A toy's battery box is also its figure's torso, and this is the outer shell. Datum: the box's centre; x towards the switch, z up.
- A cell holder with its board enters from -x. It needs x up to 26.4 and y ±14.9, with the two corners where these meet rounded by 6.4 mm, and z ±30.2 (growing to ±30.7 at x = -28), but beyond x = 18.2 only z ±29.1, where its screw bosses end. It has screw pilots for 2.2 mm screws in both ends at x = 23.5 and -12.25, y = 0.
- Cells come out at front and back: clear x below 19.4, z -27 to 20. Two covers close these openings and wrap round the open side: below x = -20.2 they need the room's full height.
- Kit pins at both ends: along z at x = ±16, y = ±8, meeting planes z = ±44; along y at x = 0 and ±8, z = ±40, meeting planes y = ±12. Holes are 4.9 mm with 6.2 x 0.8 mm recesses at the meeting faces. A pin's 5.2 mm lip catches 7.1 mm behind the meeting plane and needs room to 7.7 mm.
- Through the +x face: a slide 7.4 x 22 mm moving ±2 about z = 10, a 15.8 mm square socket at z = -16, a 2 mm lamp at z = -5.6.
- A pin pulls with up to 10 N. 20,000 a year.

The holder and its board enter from one side, so the shell is a sleeve open towards -x: switch face, two end walls and four mounting rails in one ABS moulding. A long core forms the room and draws out through the open side. The plates form the sides and rails, and three slides form the switch face and the ends.

The body is 56 x 32.6 x 64 mm. At the closed end its walls are 1.5 mm at the switch face, 1.7 mm at the ends and 1.3 mm at front and back. They thin towards the open side as the core's draft widens the room. Cutting away front and back for the cells leaves that side weak, so screws tie both end walls to the holder there as well as near the switch.

The rails put the pin holes on the grid, 87.8 mm over all. Zigzag ribs brace them without thick sections. The slide's slot is 27 mm long, 0.5 mm more than its travel needs at each end.

CAD program (build123d, mm):

```python
"""Box shell. Switch face, end walls and mounting rails in one; open toward -x for the cell holder."""

from functools import cache
from math import atan2, degrees, dist, radians, tan
from build123d import *

PITCH = 8
DRAFT, CORE_DRAFT, SIDE_DRAFT = 0.5, 1, 0.7  # outer walls; bores and pockets; holes on one core
SLOPE, CORE_SLOPE = tan(radians(DRAFT)), tan(radians(CORE_DRAFT))
BEAM_W, BEAM_H = 7.4, 7.8
HOLE_D = 4.9
RECESS_D, RECESS_H = 6.2, 0.8
WALL = 1.2
END_PLAY = 0.1
RUN_PLAY = 0.2
BOX_X, BOX_Y, BOX_Z, BOX_R, BOX_EDGE = 28, 16.3, 32, 8, 0.8
ROOM_X, ROOM_Y, ROOM_Z = 26.5, 15, 30.3
RAIL_IN, RAIL_OUT, RAIL_Z, RAIL_RIB = 4.3, 11.9, 40, 1.2
DOOR_X, DOOR_LOW, DOOR_HIGH, DOOR_R, DOOR_WIDE_X = 19.4, -27, 20, 3.5, -20.2
DOOR_GAP = 0.15
CELL_PITCH = 14.5
CELL_XS = tuple(-5 + k * CELL_PITCH for k in (-1, 0, 1))
BOARD_HOLE = 2.4
SCREW_HEAD_D = 4.2
CASE_SCREW_X, CASE_SCREW_Z, CASE_PAD_Z = 23.5, 30.1, 29.1
TIE_X = CELL_XS[0] + CELL_PITCH / 2  # a screw between each pair of rails ties the shell's open side to the holder
SLIDER_Z = 10
SLIDER_L = 22
SWITCH_STEP = 2
OVERTRAVEL = 0.5
SOCKET_Z = -16
SOCKET_W = 15.8
LAMP_Z = -5.6
LAMP_D = 2


def bearing(a, b):
    return degrees(atan2(b[1] - a[1], b[0] - a[0]))


def turned(*profile):
    """A solid of revolution about z, from (radius, z) corners."""
    with BuildPart() as body:
        with BuildSketch(Plane.XZ):
            with BuildLine():
                Polyline(*profile, close=True)
            make_face()
        revolve(axis=Axis.Z)
    return body.part


@cache
def side_hole():
    """A pin hole that one core forms from +z, so that it narrows all the way through from the recess at its mouth."""
    half, floor = PITCH / 2, BEAM_H / 2 - RECESS_H
    bore = [(HOLE_D / 2 + floor * CORE_SLOPE - (floor - z) * tan(radians(SIDE_DRAFT)), z) for z in (floor, -half)]
    return turned((0, half), (RECESS_D / 2, half), (RECESS_D / 2, floor), *bore, (0, -half))


def bars(runs, width):
    """Round-ended bars along runs from point to point."""
    with BuildSketch() as outline:
        for a, b in runs:
            with Locations(((a[0] + b[0]) / 2, (a[1] + b[1]) / 2)):
                SlotCenterToCenter(dist(a, b), width, rotation=bearing(a, b))
    return outline.sketch


def round_bar(d, z0, z1, x=0, y=0):
    with BuildPart() as part:
        with Locations((x, y, (z0 + z1) / 2)):
            Cylinder(d / 2, abs(z1 - z0))
    return part.part


def block(xs, ys, zs):
    with BuildPart() as part:
        with Locations((sum(xs) / 2, sum(ys) / 2, sum(zs) / 2)):
            Box(*(abs(b - a) for a, b in (xs, ys, zs)))
    return part.part


def seen_from_front(y):
    """A plane across the box at y, with x to the right and z up. Its normal is -y."""
    return Plane.XZ.offset(-y)


def box_outline(x, y, r):
    with BuildSketch() as outline:
        half = [(x - y * SLOPE, -y), (x, 0), (x - y * SLOPE, y)]
        Polygon(*half, *((-u, -v) for u, v in half), align=None)
        fillet([v for v in outline.vertices() if abs(v.Y) > r], r)
    return outline.sketch


def room_z(x):
    """The inside of the shell's end wall, which opens toward -x by the draft."""
    return ROOM_Z + (ROOM_X - x) * SLOPE


def box_room(gap=0):
    """The inside of the shell, running out through its open side."""
    length, r = ROOM_X + BOX_X + 2, BOX_R - BOX_X + ROOM_X
    with BuildPart() as room:
        with BuildSketch():
            Polygon(*((x, s * (ROOM_Y - gap + (ROOM_X - x) * SLOPE)) for x, s in ((ROOM_X, -1), (ROOM_X, 1), (ROOM_X - length, 1), (ROOM_X - length, -1))), align=None)
            fillet(vertices().group_by(Axis.X)[-1], r)
        extrude(amount=BOX_Z, both=True)
        with BuildSketch(Plane.XZ):
            Polygon(*((x, s * (room_z(x) - gap)) for x, s in ((BOX_X, -1), (BOX_X, 1), (ROOM_X - length, 1), (ROOM_X - length, -1))), align=None)
        extrude(amount=BOX_Y, both=True, mode=Mode.INTERSECT)
    return room.part


def door_outline(gap):
    """The opening for a cover, seen from the front: narrow over the cells, full length where the cover wraps round the open side."""
    far, wide, x, low, high, end = -BOX_X - 2, DOOR_WIDE_X - gap, DOOR_X - gap, DOOR_LOW + gap, DOOR_HIGH - gap, room_z(DOOR_WIDE_X) - gap
    with BuildSketch() as outline:
        Polygon((far, -room_z(far) + gap), (wide, -end), (wide, low), (x, low), (x, high), (wide, high), (wide, end), (far, room_z(far) - gap), align=None)
        fillet(outline.vertices().group_by(Axis.X)[-1], DOOR_R - gap)
        fillet([v for v in outline.vertices() if abs(v.X - wide) < 0.01 and abs(v.Y) < end - 1], DOOR_R - 0.5 + gap)
    return outline.sketch


def box_rail():
    """One of the four mounting rails, on the top end behind the middle: three pin holes along y, two along z."""
    floor, top, x, edge, depth = BOX_Z - 0.6, RAIL_Z + BEAM_H / 2, 2 * PITCH, 2 * PITCH + BEAM_H / 2, RAIL_OUT - RAIL_IN
    post, seat = 1.5 * PITCH, top - BEAM_H + RECESS_H
    zigzag = [(k * post / 2, RAIL_Z - 3.2 if k % 2 else floor + 0.5) for k in range(-2, 3)]
    with BuildSketch(seen_from_front(RAIL_IN)) as back:
        with Locations((0, floor)):
            Rectangle(2 * edge, top - floor, align=(Align.CENTER, Align.MIN))
    with BuildSketch(seen_from_front(RAIL_IN)) as ribs:
        with Locations((0, top)):
            Rectangle(2 * x, RAIL_RIB, align=(Align.CENTER, Align.MAX))
        with Locations((post, floor), (-post, floor)):
            Rectangle(RAIL_RIB, top - floor, align=(Align.CENTER, Align.MIN))
    with BuildPart() as lug:
        with BuildSketch(seen_from_front(RAIL_IN)):
            with Locations((edge, top)):
                Rectangle(edge - post, top - seat, align=Align.MAX)
        extrude(amount=depth, dir=(0, 1, 0), taper=DRAFT)
        with BuildSketch():
            with Locations((x, PITCH)):
                Circle(BEAM_H / 2)
                Rectangle(2 * PITCH, PITCH, align=(Align.CENTER, Align.MAX))
        extrude(amount=top, mode=Mode.INTERSECT)
        with BuildSketch(seen_from_front(RAIL_IN)):
            with Locations((edge, floor)):
                Rectangle(RAIL_RIB, seat + RECESS_H - floor, align=(Align.MAX, Align.MIN))
        extrude(amount=PITCH - RAIL_IN, dir=(0, 1, 0), taper=DRAFT)
        mirror(about=Plane.YZ)
    with BuildPart() as part:
        extrude(back.sketch, RAIL_RIB - END_PLAY, dir=(0, 1, 0))
        add(block((-post, post), (RAIL_IN, RAIL_IN + 0.6 + WALL), (floor, top)))
        extrude(ribs.sketch, depth - 0.4, dir=(0, 1, 0), taper=DRAFT)
        for run in zip(zigzag, zigzag[1:]):
            extrude(seen_from_front(RAIL_IN) * bars([run], RAIL_RIB + 0.1), depth - 0.6, dir=(0, 1, 0), taper=CORE_DRAFT)
        with BuildSketch(seen_from_front(RAIL_IN)):
            with Locations((0, RAIL_Z)), GridLocations(PITCH, 0, 3, 1):
                Circle(BEAM_W / 2)
        extrude(amount=depth, dir=(0, 1, 0), taper=CORE_DRAFT)
        add(lug.part)
        for s in (1, -1):
            add(round_bar(HOLE_D, seat, top, s * x, PITCH), mode=Mode.SUBTRACT)
            add(round_bar(RECESS_D, top - RECESS_H, top, s * x, PITCH), mode=Mode.SUBTRACT)
        add(block((-post + RAIL_RIB, post - RAIL_RIB), (RAIL_IN, RAIL_IN + 0.6), (RAIL_Z - RECESS_D / 2, top)), mode=Mode.SUBTRACT)
        with Locations(*(Pos(k * PITCH, PITCH, RAIL_Z) * Rot(-90, 0, 0) for k in (-1, 0, 1))):
            add(side_hole(), mode=Mode.SUBTRACT)
    return part.part


rail = box_rail()
rails = [rail, rail.rotate(Axis.Z, 180), rail.rotate(Axis.X, 180), rail.rotate(Axis.Y, 180)]
slot = SLIDER_L / 2 + SWITCH_STEP + OVERTRAVEL
with BuildSketch(Plane.XZ) as side:
    Rectangle(2 * BOX_X + 1, 2 * BOX_Z)
with BuildPart() as part:
    extrude(box_outline(BOX_X, BOX_Y, BOX_R), BOX_Z, both=True)
    extrude(side.sketch, BOX_Y + 1, both=True, taper=DRAFT, mode=Mode.INTERSECT)
    fillet([edge for edge in part.edges() if abs(edge.center().Z) > BOX_Z - 1 and abs(edge.center().Y) > 1], BOX_EDGE)
    add(rails)
    add(box_room(), mode=Mode.SUBTRACT)
    extrude(Plane.XZ * door_outline(0), BOX_Y, both=True, mode=Mode.SUBTRACT)
    for s in (1, -1):
        with BuildSketch(Plane.YZ.offset(ROOM_X)):
            with Locations((0, s * (CASE_PAD_Z + ROOM_Z + 0.5) / 2)):
                Rectangle(SCREW_HEAD_D + 2.6, ROOM_Z + 0.5 - CASE_PAD_Z)
        extrude(amount=ROOM_X - CASE_SCREW_X + SCREW_HEAD_D / 2 + WALL, dir=(-1, 0, 0), taper=DRAFT)
        add(round_bar(SCREW_HEAD_D + 0.3, s * CASE_SCREW_Z, s * BOX_Z, CASE_SCREW_X), mode=Mode.SUBTRACT)
        add([round_bar(BOARD_HOLE, s * (CASE_PAD_Z - 1), s * BOX_Z, x) for x in (CASE_SCREW_X, TIE_X)], mode=Mode.SUBTRACT)
    with BuildSketch(Plane.YZ.offset(ROOM_X - 1)):
        with Locations((0, SLIDER_Z)):
            Rectangle(BEAM_W + 2 * RUN_PLAY, 2 * slot)
        with Locations((0, SOCKET_Z)):
            Rectangle(SOCKET_W + 2 * DOOR_GAP, SOCKET_W + 2 * DOOR_GAP)
        with Locations((0, LAMP_Z)):
            Circle(LAMP_D / 2 + DOOR_GAP)
    extrude(amount=3, mode=Mode.SUBTRACT)

result = part.part
```
